Late in a servo's gear train this wheel takes 1.15 N m at stall, at under 300 rpm, from a 13-tooth pinion of module 0.5, 20 degrees, shift +0.4, whose axis is 14 mm away. Heights go downward from the thrust face above: the pinion's teeth lie between 0.2 and 3.9 mm, the steel gear that carries this wheel has a 6.83 mm spigot from 0.1 to 3.1, and a larger wheel turns at another speed from 3.9 on. An output shaft 8.8 mm thick stands 15.75 mm from the axis, on the side away from the pinion; 5,000 a year, greased.

1.15 N m at a pitch radius of 10.75 mm is 107 N. Over 2.9 mm of meshing face at module 0.5 that puts about 220 MPa into the tooth roots, more than I give to brass. So I take 16MnCr5, hobbed and case-hardened.

The centres call for 43 teeth, with a shift of −0.4 to answer the pinion's +0.4. That shift also draws the tip circle in to 22.1 mm, which passes the output shaft with 0.3 mm to spare. The wheel is 3 mm wide, the full length of its spigot, and keeps 0.8 mm from the larger wheel below.

It is a plain disc with a 6.8 mm bore for the 6.83 spigot. Hardening moves a bore by more than that press fit can bear, so the bore is ground last.

CAD program (CadQuery, mm):

```python
"""Third wheel. z = 0 is its lower face, 3.1 mm below the thrust face above; z runs upward."""

import math
import cadquery as cq


class Teeth:
    def __init__(self, module, count, shift, thinned, pressure_angle=20):
        self.module = module
        self.count = count
        self.shift = shift
        self.thinned = thinned
        self.pressure_angle = pressure_angle


SLOW = 0.025
WHEEL_3 = Teeth(0.5, 43, -0.4, SLOW)
EDGE = 0.15
WHEEL_3_W = 3
SPIGOT_3_D = 6.8


def polar(radius, degrees):
    return radius * math.cos(math.radians(degrees)), radius * math.sin(math.radians(degrees))


def ring_outline(bore, outside, length, edge=EDGE):
    """Half section of a ring with all four edges broken."""
    a, b = bore / 2, outside / 2
    return [(a, edge), (a + edge, 0), (b - edge, 0), (b, edge), (b, length - edge), (b - edge, length), (a + edge, length), (a, length - edge)]


def tip_d(teeth):
    return teeth.module * (teeth.count + 2 + 2 * teeth.shift)


def root_d(teeth):
    return teeth.module * (teeth.count - 2.5 + 2 * teeth.shift)


def base_d(teeth):
    return teeth.module * teeth.count * math.cos(math.radians(teeth.pressure_angle))


def half_tooth(teeth, radius):
    """Half the angle of an involute tooth at that radius, in degrees."""
    def involute(r):
        pressure = math.acos(min(base_d(teeth) / 2 / r, 1))
        return math.tan(pressure) - pressure

    pitch_r = teeth.module * teeth.count / 2
    thick = teeth.module * (math.pi / 2 + 2 * teeth.shift * math.tan(math.radians(teeth.pressure_angle))) - teeth.thinned
    return math.degrees(thick / 2 / pitch_r + involute(pitch_r) - involute(radius))


def tooth_gaps(teeth, width):
    """All the gaps of a gear, width deep; one tooth points along +x."""
    root, out = root_d(teeth) / 2, tip_d(teeth) / 2 + 0.15 * teeth.module
    start = base_d(teeth) / 2
    radii = [start + (out - start) * k for k in (0, 0.12, 0.35, 0.65, 1)]
    half_gap = [180 / teeth.count - half_tooth(teeth, r) for r in radii]
    lower = [polar(r, -a) for r, a in zip(radii, half_gap)]
    upper = [polar(r, a) for r, a in zip(radii, half_gap)][::-1]
    gap = (
        cq.Workplane("XY")
        .moveTo(*polar(root, -half_gap[0]))
        .lineTo(*lower[0])
        .spline(lower[1:], includeCurrent=True)
        .threePointArc((out, 0), upper[0])
        .spline(upper[1:], includeCurrent=True)
        .lineTo(*polar(root, half_gap[0]))
        .threePointArc((root, 0), polar(root, -half_gap[0]))
        .close()
        .extrude(width)
        .val()
    )
    return (
        cq.Workplane("XY")
        .polarArray(0, 180 / teeth.count, 360, teeth.count)
        .eachpoint(lambda loc: gap.moved(loc))
    )


teeth = WHEEL_3
bore = SPIGOT_3_D
width = WHEEL_3_W

gear = (
    cq.Workplane("XZ")
    .polyline(ring_outline(bore, tip_d(teeth), width))
    .close()
    .revolve(360, (0, 0, 0), (0, 1, 0))
    .cut(tooth_gaps(teeth, width))
)

result = gear
```
